- Body of the outer 577 mm of a drone's left wing.
- Datum: underside at the inboard end; x outboard, y forward, z up.
- Joins an inner panel of flat-bottomed section: chord 250, leading edge y 88, 29 thick. This panel droops 1.3° from it.
- Carbon tubes inside: 14 mm at y 15, z 11, to x 205, and 10 mm at y -66, z 10, to x 20, both in line with the inner panel; 8 mm at y -5, z 9.5, from x 10 to 510.
- Plywood ribs tie the tubes at x 12 and 192.
- The aileron hangs behind y -99.5, from x 3 to 525.
- Its servo, 22.8 × 12.2, lies on its side with the arm at x 178, y -45; the lead arrives inboard at y -27.
- A 2 mm sheet closes the underside.
- Air load at 4 g: 45 N, about 350 Pa.
- 20 a year.

The tubes take the bending, so this piece has to hold the wing's shape at little weight. It is routed from rigid closed-cell foam, first from below, then over the back.

Eight bays leave a 2.5 mm top skin and 4 mm foam ribs. The widest bay is 70 mm. Under 350 Pa its skin sees 0.00035 × 70²/8 = 0.21 N mm per mm of width, or 0.2 MPa, which is low for dense foam.

The chord tapers to 190, and the leading edge sweeps back just enough to keep 75% of the chord at y -99.5. The aileron's hinge is therefore one straight line.

Round-ended grooves take the tubes from below. Those of the two inboard tubes are tilted 1.3° to follow the inner panel, and the end face is mitred. The bay with the servo stops at y -16, which leaves solid foam for a 12.4 mm deep pocket. Slots through two ribs let its lead in. A 2 mm rebate seats the closing sheet flush.

The model, in CadQuery:

```python
"""Left outer core: drawn with x outboard, then mirrored, so the finished body runs outboard toward -x."""

import math
import cadquery as cq

GLUE = 0.05  # bond line against foam, which gives
PLAY = 0.2  # in routed grooves and pockets
CORNER = 3  # inside corners of routed pockets
ROOT_LE, ROOT_CHORD, TIP_LE, TIP_CHORD = 88, 250, 43, 190
KINK_X, OUTER_SPAN, DROOP, TIP_RAKE = 395, 577, 1.3, 8
FOIL_BACK = [(0, 0.028), (0.012, 0.052), (0.05, 0.079), (0.1, 0.096), (0.2, 0.113), (0.3, 0.117), (0.4, 0.114), (0.5, 0.105), (0.6, 0.092), (0.7, 0.073)]
FOIL_TAIL, FOIL_FLAT = 0.008, 0.06  # trailing edge's thickness; where the flat underside begins
TOP_SKIN, SKIN_T = 2.5, 2
BAY_FRONT, BAY_REAR, LEDGE = 0.085, 0.69, 0.02  # hollow part of the chord, and the skin's ledge round it
OUTER_BAYS = [(12, 70), (74, 134), (138, 195), (199, 268), (272, 341), (345, 415), (419, 488), (492, 562)]  # none is wider than 30 x the top skin
SERVO_BAY, SERVO_BAY_REAR = 2, -16  # this bay stops short of the servo's block
MAIN_SPAR = (14, 12, 15, 11)  # outside, bore, y, height over the underside
REAR_SPAR = (10, 8, -66, 10)
TIP_SPAR = (8, 6, -5, 9.5)
MAIN_SPAR_L, REAR_SPAR_L, TIP_SPAR_FROM, TIP_SPAR_L = 600, 415, 10, 500
LANE_Y, LANE_W, LANE_Z, LANE_H = -17, 36, 11, 10  # the leads' way along the wing
AILERON_HINGE, AILERON_END, END_GAP = 0.75, 525, 3
HINGE_GAP = 1
AILERON_LINK_X = 178
SERVO_L = 22.8
SERVO_W = 12.2
SERVO_DOWN = 15.9
SERVO_AXIS = 6.1
SERVO_EARS = 32.3
SERVO_EAR_T = 2.5
ARM_PLANE = 14.2
ARM_HOLES = {"aileron": 16, "elevator": 10}
ROD_L = 55
HORN_H = 14


def airfoil(x, le, chord):
    """Outline of the section at x."""
    back = [(le - f * chord, h * chord) for f, h in FOIL_BACK]
    flat = (le - FOIL_FLAT * chord, 0)
    tail = (le - chord, FOIL_TAIL * chord)
    slope = cq.Vector(tail[0] - back[-1][0], tail[1] - back[-1][1], 0).normalized()
    return (
        cq.Workplane("YZ", origin=(x, 0, 0))
        .spline(back, tangents=[cq.Vector(0, 1, 0), slope], scale=False)
        .lineTo(*tail)
        .lineTo(le - chord, 0)
        .lineTo(*flat)
        .bezier([flat, (le, 0), back[0]])
        .wire()
        .val()
    )


def taper(x):
    """Leading edge and chord of an outer panel."""
    return ROOT_LE + (TIP_LE - ROOT_LE) * x / OUTER_SPAN, ROOT_CHORD + (TIP_CHORD - ROOT_CHORD) * x / OUTER_SPAN


def chord_y(x, fraction):
    le, chord = taper(x)
    return le - fraction * chord


AILERON_Y = chord_y(0, AILERON_HINGE)


def strip(x0, x1, front, rear):
    """Plan of the wing between two ribs and two fractions of the chord."""
    return [(x, chord_y(x, f)) for x, f in ((x0, rear), (x1, rear), (x1, front), (x0, front))]


def bays(height):
    plan = cq.Workplane("XY")
    for x0, x1 in OUTER_BAYS:
        plan = plan.polyline(strip(x0, x1, BAY_FRONT, BAY_REAR)).close()
    x0, x1 = OUTER_BAYS[SERVO_BAY]
    servo_block = (
        cq.Workplane("XY")
        .box(x1 - x0 + 2, 100, height, centered=False)
        .translate((x0 - 1, SERVO_BAY_REAR - 100, 0))
    )
    return plan.extrude(height).cut(servo_block).edges("|Z").fillet(CORNER)


def groove(spar, x0, x1):
    """A round-ended groove from the underside for a tube."""
    d, _, y, z = spar
    return (
        cq.Workplane("YZ", origin=(x0, y, z - 15))
        .slot2D(30 + d + PLAY, d + PLAY, 90)
        .extrude(x1 - x0)
    )


def rounded_block(x, y, length, width, height):
    return (
        cq.Workplane("XY", origin=(x, y, 0))
        .rect(length, width)
        .extrude(height)
        .edges("|Z")
        .fillet(CORNER)
    )


def servo_reach(rise):
    """How far ahead of its hinge a servo lies, when the pushrod rises so much."""
    return math.sqrt(ROD_L ** 2 - rise ** 2)


def servo_pocket(x, y, shaft, case, height):
    """Pocket of a servo on its side, its arm at x, y; shaft and case: the ways that output and long end point."""
    ears_x, middle = x - shaft * ARM_PLANE, y + case * (SERVO_L / 2 - SERVO_AXIS)
    body = rounded_block(ears_x, middle, 2 * (SERVO_DOWN + CORNER), SERVO_L + PLAY, height)
    ears = (
        cq.Workplane("XY", origin=(ears_x + shaft * SERVO_EAR_T / 2, middle, 0))
        .slot2D(SERVO_EARS + 2, 2 * CORNER, 90)
        .extrude(height)
    )
    swing = cq.Workplane("XY", origin=(x, y, 0)).slot2D(24, 2 * CORNER, 90).extrude(height)  # the arm's swing
    return body.union(ears).union(swing)


AILERON_RISE = SERVO_W / 2 - ARM_HOLES["aileron"] + HORN_H + GLUE
AILERON_SERVO_Y = AILERON_Y + servo_reach(AILERON_RISE)
AILERON_LEAD_Y = AILERON_SERVO_Y + 5
OUTER_LANE = (-10, 30)


def outer_form():
    sections = [airfoil(x, *taper(x)) for x in (-5, OUTER_SPAN + 5)]
    return cq.Workplane(obj=cq.Solid.makeLoft(sections, True))


def outer_plan():
    """The outer panel from above, a little full at both edges: raked tip, cut-out for the aileron."""
    notch = (AILERON_END + END_GAP, AILERON_Y + HINGE_GAP / 2)
    rear = chord_y(0, 1) - 5
    return (
        cq.Workplane("XY", origin=(0, 0, -40))
        .polyline([(-3, notch[1]), notch, (notch[0], rear), (OUTER_SPAN, rear), (OUTER_SPAN - TIP_RAKE, ROOT_LE + 5), (-3, ROOT_LE + 5)])
        .close()
        .extrude(80)
        .edges(cq.selectors.NearestToPointSelector((notch[0], notch[1], 0)))
        .fillet(CORNER)
    )


def aileron_servo_pocket():
    height = SERVO_W + PLAY
    leads = (
        cq.Workplane("XY")
        .pushPoints([(x, AILERON_LEAD_Y) for x, _ in OUTER_BAYS[1:SERVO_BAY + 1]])
        .slot2D(30, 2 * CORNER)  # the servo's lead, through each rib on its way to the lane
        .extrude(height)
    )
    return servo_pocket(AILERON_LINK_X, AILERON_SERVO_Y, 1, 1, height).union(leads)


def make_right_outer_core():
    form = outer_form()
    hollow = form.translate((0, 0, -TOP_SKIN)).intersect(bays(40))
    outboard = (
        cq.Workplane("XY")
        .box(700, 400, 200, centered=(False, True, True))
        .rotate((0, 0, 0), (0, 1, 0), -DROOP)
    )
    rebate = (
        cq.Workplane("XY")
        .polyline(strip(-5, OUTER_SPAN + 5, BAY_FRONT - LEDGE, BAY_REAR + LEDGE))
        .close()
        .extrude(SKIN_T)
    )
    core = (
        form.intersect(outer_plan())
        .intersect(outboard)  # the mitre at the kink
        .cut(rebate)
        .cut(hollow)
    )
    for spar, length in ((MAIN_SPAR, MAIN_SPAR_L), (REAR_SPAR, REAR_SPAR_L)):
        core = core.cut(groove(spar, -5, length - KINK_X + 2).rotate((0, 0, 0), (0, 1, 0), -DROOP))
    core = core.cut(groove(TIP_SPAR, TIP_SPAR_FROM, TIP_SPAR_FROM + TIP_SPAR_L))
    x0, x1 = OUTER_LANE
    lane = rounded_block((x0 + x1) / 2, LANE_Y, x1 - x0, LANE_W, LANE_Z + LANE_H / 2)
    return core.cut(lane).cut(aileron_servo_pocket())


result = make_right_outer_core().mirror("YZ")
```
